- Job: one of two cross beams under a router's portal; it takes column and bed loads to the floor.
- Datum: floor, machine centre line x = 0.
- Above: column seat plates rest at z = 170, from x = ±870 to ±1,440. A bed support 920 long and 100 wide rests in the middle.
- Sides: levelling-foot brackets, 130 wide, join one upright side at x = ±300 and ±1,365. On one of the two beams, diagonal braces 120 square join that side too, at x = ±1,159. Ties to the second beam join the other side.
- Ends: 10 mm plates close both.
- Room: at least 45 clear under the beam.
- Load: 17 kN from one column, between the feet.
- The finished frame is heated to 600 °C; trapped air must escape.
- 80 a year.

The beam must be stiff between feet 1,065 mm apart and offer flat sides for brackets. A hollow section in S235, sawn square and welded, does both without machining.

I take 200 × 120 × 12, laid flat: its top is at 170 and its underside at 50. With 17 kN at mid-span, the stress is 4.53 × 10⁶ / 2.43 × 10⁵ = 19 MPa and the sag 0.14 mm, so stiffness rather than strength sets the wall.

The length is 2,860. Its ends then lie at x = 1,430, exactly where the outer foot brackets end (1,365 + 65).

The end plates seal the tube, so a 7 mm hole in the middle of the underside lets air out in the furnace. Paint follows welding.

The part in FreeCAD (millimetres):

```python
"""Base tube. Here z runs along the beam, which is the machine's x, and y points up; the origin is the beam's middle, 110 above the floor."""

import FreeCAD as App
import Part
from FreeCAD import Vector

VENT = 7
BASE_LENGTH = 2860
MAIN_TUBE = (200, 120, 12)

FRONT = Vector(0, -1, 0)


def slab(w, h, z0, z1, r):
    box = Part.makeBox(w, h, z1 - z0, Vector(-w / 2, -h / 2, z0))
    corners = [e for e in box.Edges if abs(e.CenterOfMass.x) > w / 2 - 0.01 and abs(e.CenterOfMass.y) > h / 2 - 0.01]
    return box.makeFillet(r, corners)


def tube(section, length):
    """A hollow section along z, with corners of twice its wall."""
    w, h, wall = section
    outer = slab(w, h, -length / 2, length / 2, 2 * wall)
    inner = slab(w - 2 * wall, h - 2 * wall, -length / 2, length / 2, wall)
    return outer.cut(inner)


def vent(section, side):
    """A hole through the wall on this side, midway along a tube."""
    return Part.makeCylinder(VENT / 2, max(section), Vector(0, 0, 0), side)


section = MAIN_TUBE
length = BASE_LENGTH
side = FRONT

piece = tube(section, length).cut(vent(section, side))

result = piece
Part.show(result)
```
